When a guide block is off its rail, two upper rows of 3.5 mm balls, centred ±9.5 mm from the middle and 17.1 mm above the rail's foot, must not drop out. The piece that keeps them in lies in a steel channel 19.4 mm wide, under a ceiling at height 20.2 mm with 0.5 mm corner radii, between end caps 47 mm apart; the steel beside each row ends in an edge at (±10.15, 15.4). Two M2 threads in the ceiling, on the middle and ±15 mm along, take screws 3 mm long with heads 3.5 mm across and 0.6 mm high. In use the rail passes below, its top 17.5 mm above the foot, with 45° flanks starting 7.2 mm from the middle. Yearly need: 100,000.

Balls rub along this piece but put no working load on it, so it is an acetal moulding, parted along its sides.

One bar serves both rows. It clears the rail by 0.3 mm, which leaves 2.4 mm of thickness under the ceiling. Each edge is hollowed to 1.85 mm radius, 0.1 mm off the ball, and ends 3.22 mm from the steel's edge. A 3.5 mm ball cannot pass that slit unforced.

The screw heads sit in recesses 1.1 mm deep, 0.8 mm above the rail's top. That leaves 1.3 mm of plastic under each head and 1.7 mm of screw in the steel. A third recess lies at mid-length.

The bar has 0.1 mm of play to each channel wall. At 45.8 mm long it leaves 0.6 mm at each end, room for the stub where the mould's gate breaks off.

CAD program (CadQuery, mm):

```python
"""Upper retainer."""

import math

import cadquery as cq

RAIL_TOP_Z, RAIL_CHAMFER, RAIL_X = 17.5, 2.8, 10
HEAD_Z = 13.9  # middle of the rail's head, midway between the ball rows
RAIL_GAP = 0.3
ROW_X, ROW_RISE = 9.5, 3.2
BODY_L = 47
BRIDGE_Z, WALL_X, ROOT_R = 20.2, 9.7, 0.5  # the channel
GATE_ROOM = 0.6  # at each end of the bar, for the stub that the mould's gate leaves
RETAINER_R, RETAINER_PLAY, RETAINER_HOLE = 1.85, 0.1, 2.2
UPPER_RETAINER_L = BODY_L - 2 * GATE_ROOM
BRIDGE_SCREW_Y, RECESS_D, RECESS_DEEP = 15, 4.4, 1.1
RECESS_Z = RAIL_TOP_Z + RAIL_GAP + RECESS_DEEP


def pair(x, z):
    return [(-x, z), (x, z)]


def symmetric(half):
    """A closed outline from its right half, given from the bottom upward."""
    return half + [(-x, z) for x, z in reversed(half)]


BRIDGE_SCREWS = [(0, -BRIDGE_SCREW_Y), (0, BRIDGE_SCREW_Y)]

x = WALL_X - RETAINER_PLAY

# the underside follows the rail's top and its 45 degree chamfers at RAIL_GAP
under_x = RAIL_X - RAIL_CHAMFER + RAIL_GAP * math.tan(math.radians(22.5))
under_z = RAIL_TOP_Z + RAIL_GAP
half = [(under_x, under_z), (x, under_z - (x - under_x)), (x, BRIDGE_Z - ROOT_R), (x - ROOT_R, BRIDGE_Z)]

# a bar between the caps; with the body's land its edge leaves a slit narrower than a ball
bar = cq.Workplane("XZ").polyline(symmetric(half)).close().extrude(UPPER_RETAINER_L / 2, both=True)
ball_rows = (
    cq.Workplane("XZ")
    .pushPoints(pair(ROW_X, HEAD_Z + ROW_RISE))
    .circle(RETAINER_R)
    .extrude(BODY_L / 2, both=True)
)
screw_holes = (
    cq.Workplane("XY")
    .pushPoints(BRIDGE_SCREWS)
    .circle(RETAINER_HOLE / 2)
    .extrude(BRIDGE_Z + 1)
)
# the outer two recesses take the screws' heads
recesses = (
    cq.Workplane("XY", origin=(0, 0, RECESS_Z))
    .pushPoints([(0, 0)] + BRIDGE_SCREWS)
    .circle(RECESS_D / 2)
    .extrude(-(RECESS_DEEP + RAIL_GAP))
)

result = bar.cut(ball_rows).cut(screw_holes).cut(recesses)
```
